Part: the straight member between shoulder and elbow of a Mars rover's arm.

It joins two titanium end fittings. Each has a spigot 29.8 mm in diameter and 22 mm long that enters the member. The shoulders behind the spigots face each other 230 mm apart, measured from the shoulder-side one as datum.

The worst working load is 45 N m, in bending or in twist. Weight counts, and so does stiffness, since instruments hang at the far end. Temperature swings by 120 °C between day and night, and the joints to the fittings must survive that for the whole mission. A flat cable is strapped along the underside. Beside the member there is ample room for anything up to 40 mm across.

We build four arms a year, one piece in each.

Bending and twist in any direction call for a round tube. It has a 30 mm bore and a 1 mm wall, 32 mm outside, and weighs about 100 g. At 45 N m the stress is 45,000/732 = 61 MPa. Beside a pin hole it may be three times that, still below grade 2 titanium's yield of about 275 MPa.

The bore leaves 0.1 mm all round each spigot for adhesive. An aluminium tube would shrink about 0.05 mm more in diameter than the titanium spigots over 120 °C, and work that thin layer every night. Titanium on titanium does not. In twist the adhesive on one spigot sees only about 1.5 MPa.

A 3 mm hole runs across the tube 11 mm from each fitting's shoulder, for a pin that backs up the bond. The holes are drilled and reamed in the bonding jig, so both ends keep their angle.

The tube is sawn to 229.8 mm from drawn stock, which leaves 0.1 mm at each shoulder.

CAD program (FreeCAD, mm):

```python
"""Upper tube. z runs along it from the shoulder joint's axis; the datum, the shoulder-side fitting's shoulder, lies at z = 50."""

import FreeCAD as App
import Part
from FreeCAD import Vector

UPPER_LENGTH = 350
BOND = 0.2
UPPER = dict(d=32, wall=1, seam=50, far_seam=70, spigot=22)
Y = Vector(0, 1, 0)


def sleeve(bore, d, start, end):
    base = Vector(0, 0, start)
    outside = Part.makeCylinder(d / 2, end - start, base)
    return outside.cut(Part.makeCylinder(bore / 2, end - start, base))


link = UPPER
start = UPPER["seam"]
end = UPPER_LENGTH - UPPER["far_seam"]

tube = sleeve(link["d"] - 2 * link["wall"], link["d"], start + BOND / 2, end - BOND / 2)

# Cross holes through both walls, with 1 mm of overrun at each side
for z in (start + link["spigot"] / 2, end - link["spigot"] / 2):
    tube = tube.cut(Part.makeCylinder(3 / 2, link["d"] + 2, Vector(0, -link["d"] / 2 - 1, z), Y))

result = tube
Part.show(result)
```
